This part holds one gearmotor under a robot's base plate and covers its open gears; 20 a year. Measured from the motor's axis and front face, the motor is 12 wide, 10 high and 24 mm long, with a 3.9 mm boss and two M1.6 threads 9 mm apart in its face. The plate's underside is 5.5 mm above the axis. The plate is 3 mm thick, ends 3.5 mm behind the face, and takes 2 mm screws, 8 mm long, at ±10 mm, 8 and 18.5 mm back. A battery tray lies on the plate, overhangs its edge by 2 mm and must not be touched. A turning coupling starts 3 mm in front of the face. The wheel pushes up with 25 N, 21 mm in front, and may rise less than 1 mm; a frame 20 mm above the axis, from 2 mm behind the face outward, can take overload. Wall knocks push the motor back with 50 N.

A channel, screw bosses and an overload stop in one piece, 20 times a year, point to a powder print in PA12. It needs no tool, and the nylon takes tapping screws.

The channel is 16 mm wide with 1.85 mm walls and 0.15 mm of play round the motor. A roof in front and the floor behind take the wheel's tilt, so the two small face screws don't carry it alone. The end wall is 2 mm thick with countersunk heads, which leaves the coupling 1 mm.

Tilting about the plate's edge, the wheel pulls on the rear screws with 25 × 24.5 / 15 = 41 N, about 20 N each. Bosses 6 mm deep give each screw 5 mm of nylon.

The roof sits 0.15 mm off the plate's edge, so a knock lands there. It ends 0.8 mm below the plate's top and so stays clear of the tray. Above it, a 3 mm upright lands under the frame when the wheel is pushed up. It needs a gap of 0.2 mm there: tilting about the plate's edge, the wheel then rises 0.2 × 24.5 / 5.5 = 0.9 mm. A gap of 0.4 mm would let it rise 1.8 mm, where less than 1 mm is allowed. A print can miss by as much as the gap itself, so the upright is printed 0.2 mm longer, right up to the frame, and filed on the robot until a 0.2 mm feeler gauge just passes.

The part in FreeCAD (millimetres):

```python
"""Motor bracket. A channel that covers the open gears and seats flat under the plate. The motor is screwed to its end wall, and lies
between its roof in front and its floor behind, which take the wheel's tilt. In the motor's frame."""

import FreeCAD as App
import Part
from FreeCAD import Vector

WHEEL_R = 19
MOTOR_FACE = 41  # from the robot's centre
MOTOR_W, MOTOR_H = 12, 10
BUSH_D = 3.9
FACE_SCREW_X = 4.5
MOTOR_HEADROOM = 0.5  # the plate never bears on a motor
PLATE_Z = WHEEL_R + MOTOR_H / 2 + MOTOR_HEADROOM
PLATE_T = 3
PLATE_TOP = PLATE_Z + PLATE_T
NOTCH_AT = 37.5
PILOT_D = 1.6  # for all 2 mm tapping screws
BRACKET_L, BRACKET_WALL, BRACKET_PLAY = 22, 2, 0.15
BRACKET_FLANGE, BRACKET_BOSS_D, BRACKET_BOSS_H = 2, 6, 6
BRACKET_SCREW_X, BRACKET_SCREW_ROWS = 10, (22.5, 33)
FACE_HEAD_D = 3
FACE_CLEAR = 1.8
STOP_T, STOP_GAP = 3, 0.2  # the upright that lands under the frame, at RING_Z, when the robot is pressed down or dropped
STOP_STOCK = 0.2  # on the upright's top, filed off on the robot to leave the gap
ROOF_GAP = 0.8  # below the plate's top, so that a battery tray never bears on the roof and pushes its wheel down
SPACER_L = 11.5
RING_Z = PLATE_TOP + SPACER_L
LEAD_IN = 0.3
BRACKET_HOLES = [(side * BRACKET_SCREW_X, -row) for row in BRACKET_SCREW_ROWS for side in (1, -1)]


def lead_in_hole(d, depth, at, direction):
    """A hole with a lead-in, sunk from a point."""
    mouth = Part.makeCone(d / 2 + LEAD_IN, d / 2, LEAD_IN, at, direction)
    return Part.makeCylinder(d / 2, depth, at, direction).fuse(mouth)


def screw_boss(z):
    """A slot-shaped boss under the plate, for one row of screws."""
    x, r = BRACKET_SCREW_X, BRACKET_BOSS_D / 2
    outline = Part.Wire([
        Part.LineSegment(Vector(-x, seat, z - r), Vector(x, seat, z - r)).toShape(),
        Part.Arc(Vector(x, seat, z - r), Vector(x + r, seat, z), Vector(x, seat, z + r)).toShape(),
        Part.LineSegment(Vector(x, seat, z + r), Vector(-x, seat, z + r)).toShape(),
        Part.Arc(Vector(-x, seat, z + r), Vector(-x - r, seat, z), Vector(-x, seat, z - r)).toShape(),
    ])
    return Part.Face(outline).extrude(Vector(0, -BRACKET_BOSS_H, 0))


seat, width = PLATE_Z - WHEEL_R, MOTOR_W + 2 * BRACKET_WALL
holes = [(x, -y - MOTOR_FACE) for x, y in BRACKET_HOLES]

bottom = -MOTOR_H / 2 - BRACKET_WALL
bracket = Part.makeBox(width, seat - bottom, BRACKET_L + BRACKET_WALL, Vector(-width / 2, bottom, -BRACKET_L))
bottom_edges = [e for e in bracket.Edges
                if abs(e.CenterOfMass.y - bottom) < 0.01 and abs(abs(e.CenterOfMass.x) - width / 2) < 0.01]
bracket = bracket.makeFillet(1.5, bottom_edges)

# Flange and screw bosses
flange_w = 2 * BRACKET_SCREW_X + BRACKET_BOSS_D
flange = Part.makeBox(flange_w, BRACKET_FLANGE, BRACKET_SCREW_ROWS[1] - BRACKET_SCREW_ROWS[0],
                      Vector(-flange_w / 2, seat - BRACKET_FLANGE, BRACKET_SCREW_ROWS[0] - MOTOR_FACE))
bosses = [screw_boss(row - MOTOR_FACE) for row in BRACKET_SCREW_ROWS]
bracket = bracket.multiFuse([flange] + bosses).removeSplitter()

# Room for the motor, open toward the plate
room_w = MOTOR_W + 2 * BRACKET_PLAY
bracket = bracket.cut(Part.makeBox(room_w, 2 * MOTOR_H, BRACKET_L,
                                   Vector(-room_w / 2, -MOTOR_H / 2 - BRACKET_PLAY, -BRACKET_L)))

# Roof, which locates the bracket on the plate's edge, and the stop above it
back, low, high = NOTCH_AT + BRACKET_PLAY - MOTOR_FACE, MOTOR_H / 2 + BRACKET_PLAY, seat + PLATE_T - ROOF_GAP
front, top = BRACKET_WALL, RING_Z - STOP_GAP + STOP_STOCK - WHEEL_R
profile = [(low, front), (low, back + LEAD_IN), (low + LEAD_IN, back), (high - 1, back), (high, back + 1),
           (high, front - STOP_T), (top, front - STOP_T), (top, front)]
points = [Vector(-width / 2, y, z) for y, z in profile]
roof = Part.Face(Part.makePolygon(points + points[:1])).extrude(Vector(width, 0, 0))
bracket = bracket.fuse(roof).removeSplitter()

# N20 faceplate: seat of the bush, and two countersunk screws
cuts = [lead_in_hole(BUSH_D + 0.1, BRACKET_WALL, Vector(0, 0, 0), Vector(0, 0, 1))]
head_r = FACE_HEAD_D / 2 + 0.2
for x in (-FACE_SCREW_X, FACE_SCREW_X):
    at, down = Vector(x, 0, BRACKET_WALL), Vector(0, 0, -1)
    head = Part.makeCone(head_r, FACE_CLEAR / 2, head_r - FACE_CLEAR / 2, at, down)
    cuts.append(Part.makeCylinder(FACE_CLEAR / 2, BRACKET_WALL, at, down).fuse(head))
for x, z in holes:
    cuts.append(lead_in_hole(PILOT_D, BRACKET_BOSS_H, Vector(x, seat, z), Vector(0, -1, 0)))
for hole in cuts:
    bracket = bracket.cut(hole)

result = bracket
Part.show(result)
```
